Elastic loops run up the front of a tubular strut on the wearer's right side. This piece anchors them at the tube's lower end and holds the strut's length lock.

Datum: the tube's end, on its axis.

- Tube 16 mm; under its end lies a 1.5 mm flange of the same width. A 9.9 mm rod passes out below.
- 8 mm up: an M8×1 plunger on the outer side, its shoulder 20.8 mm from the axis, and an M5 screw on the inner side. Inserts are stocked for 9.7 mm holes (10 long) and 6.4 mm holes (6 long).
- The loops' 5.92 mm cross pin: 18 mm ahead, 48 mm up, pulled upward with 380 N. It must also fit at least 8 mm lower.
- Spools leave 13 mm between them; the loops need 15 mm round the pin.
- A 1 mm cloth sleeve, its inside 23 mm out, buttons on at the outer side, 27 mm up, through a 4.5 mm hole.
- 240 a year.

Five jobs meet here, so one sintered PA12 piece saves a stack of brackets; only the holes are reamed.

The pull is upward, so I let the collar cup the tube: a 2.5 mm floor hooks under the flange and passes the 380 N into the tube's end. The pin's offset adds 380 N × 18 mm = 6.8 N m. To take it, the lug runs up the tube to 55 mm, where its back bears. Over the 56 mm down to the floor that is about 120 N.

The lug is 12.5 mm thick, to fit between the spools, and has a second pin hole 9 mm below the first. For that lower position the round body, 23 mm across, tapers to 19 mm at its top.

Bosses of 18 and 13 mm hold the two inserts. The cloth's button is a 7 mm stud with a 4 mm neck, 1.5 mm long. The floor's opening is 11.5 mm, clear of the rod.

The part in CadQuery (millimetres):

```python
"""Right anchor collar."""

import cadquery as cq

LEFT, RIGHT = -1, 1
LOCK_HEIGHT = 76
TUBE_D = 16
TUBE_FOOT = 68
GUIDE_FLANGE = 1.5
SHOE_D, SHOE_BORE, SHOE_FLOOR, SHOE_L, SHOE_MOUTH = 23, 16.5, 2.5, 35, 11.5
BOSS_D, BOSS_OUT, KEY_BOSS_D, KEY_BOSS_OUT = 18, 20.8, 13, 15.5
HEM_STUD_Z, HEM_STUD_D, HEM_STUD_NECK, HEM_STUD_H = 95, 7, 4, 1.6
PULL_X, ANCHOR_HEIGHT, LUG_R, LUG_T = -18, 116, 7, 12.5
TAKE_UP = 9  # a second, lower hole in the anchor, for loops that have taken a set
SHOE_TOP_D, SHOE_TAPER_L = 19, 6  # room for the spools and loops on that hole
HOOK_HOLE = 6
LEAD_IN, EDGE_BREAK = 0.5, 0.3
SLEEVE_W = 48
SLEEVE_T = 1
INSERT = {5: (6.4, 6), 8: (9.7, 10)}  # hole, length; the knurl that melts into the wall is left off

TUBE_LOCK = LOCK_HEIGHT - TUBE_FOOT
ANCHOR_HOLES = (ANCHOR_HEIGHT - TUBE_FOOT, ANCHOR_HEIGHT - TUBE_FOOT - TAKE_UP)


def side_cylinder(side, diameter, length):
    """A cylinder from the tube's axis toward one side, at the lock's height."""
    return cq.Workplane("XZ", origin=(0, 0, TUBE_LOCK)).circle(diameter / 2).extrude(-side * length)


def make_left_anchor_collar():
    """Cups the tube's end, and carries the plunger, the key screw, the elastics' lower hook and the stud that the sleeve's hem is buttoned on."""
    floor, (hook, spare) = -GUIDE_FLANGE - SHOE_FLOOR, ANCHOR_HOLES
    top = floor + SHOE_L
    collar = (
        cq.Workplane("XZ")
        .polyline([(0, floor), (SHOE_D / 2, floor), (SHOE_D / 2, top - SHOE_TAPER_L), (SHOE_TOP_D / 2, top), (0, top)])
        .close()
        .revolve(360, (0, 0), (0, 1))
        .faces("<Z").edges().fillet(2)
    )
    lug = (
        cq.Workplane("XZ")
        .polyline([(0, TUBE_LOCK), (0, hook + LUG_R), (PULL_X - LUG_R, hook + LUG_R),
                   (PULL_X - LUG_R, spare - LUG_R), (-TUBE_D / 2, TUBE_LOCK)])
        .close()
        .extrude(LUG_T / 2, both=True)
        .edges("|Y and <X").fillet(LUG_R)
    )
    collar = collar.union(lug)
    for side, diameter, height in ((LEFT, BOSS_D, BOSS_OUT), (RIGHT, KEY_BOSS_D, KEY_BOSS_OUT)):
        collar = collar.union(side_cylinder(side, diameter, height))

    stud, neck, under = HEM_STUD_D / 2, HEM_STUD_NECK / 2, SLEEVE_W / 2 - SLEEVE_T - LEAD_IN
    stalk = (
        cq.Workplane(cq.Plane(origin=(0, 0, HEM_STUD_Z - TUBE_FOOT), xDir=(1, 0, 0), normal=(0, 0, -1)))
        .polyline([(0, 0), (stud, 0), (stud, under), (neck, under), (neck, SLEEVE_W / 2), (stud, SLEEVE_W / 2),
                   (stud, SLEEVE_W / 2 + HEM_STUD_H), (0, SLEEVE_W / 2 + HEM_STUD_H)])
        .close()
        .revolve(360, (0, 0), (0, 1))
        .faces("<Y").edges().fillet(1)
    )
    collar = collar.union(stalk)

    collar = (
        collar.copyWorkplane(cq.Workplane("XY", origin=(0, 0, hook + LUG_R)))  # the lug's back bears on the tube
        .pushPoints([(0, 0)])
        .cskHole(SHOE_BORE, SHOE_BORE + 2 * LEAD_IN, 90, hook + LUG_R + GUIDE_FLANGE)
        .pushPoints([(0, 0)])
        .hole(SHOE_MOUTH)
    )
    collar = collar.cut(
        cq.Workplane(obj=cq.Solid.makeCone(SHOE_BORE / 2, SHOE_BORE / 2 + LEAD_IN, LEAD_IN, pnt=cq.Vector(0, 0, top - LEAD_IN)))
    )
    for side, diameter in ((LEFT, INSERT[8][0]), (RIGHT, INSERT[5][0])):
        collar = collar.cut(side_cylinder(side, diameter, BOSS_OUT))
    return (
        collar.copyWorkplane(cq.Workplane("XZ", origin=(0, -LUG_T / 2, 0)))
        .pushPoints([(PULL_X, z) for z in ANCHOR_HOLES])
        .cskHole(HOOK_HOLE, HOOK_HOLE + 2 * EDGE_BREAK, 90, LUG_T)
    )


result = make_left_anchor_collar().mirror("XZ")
```
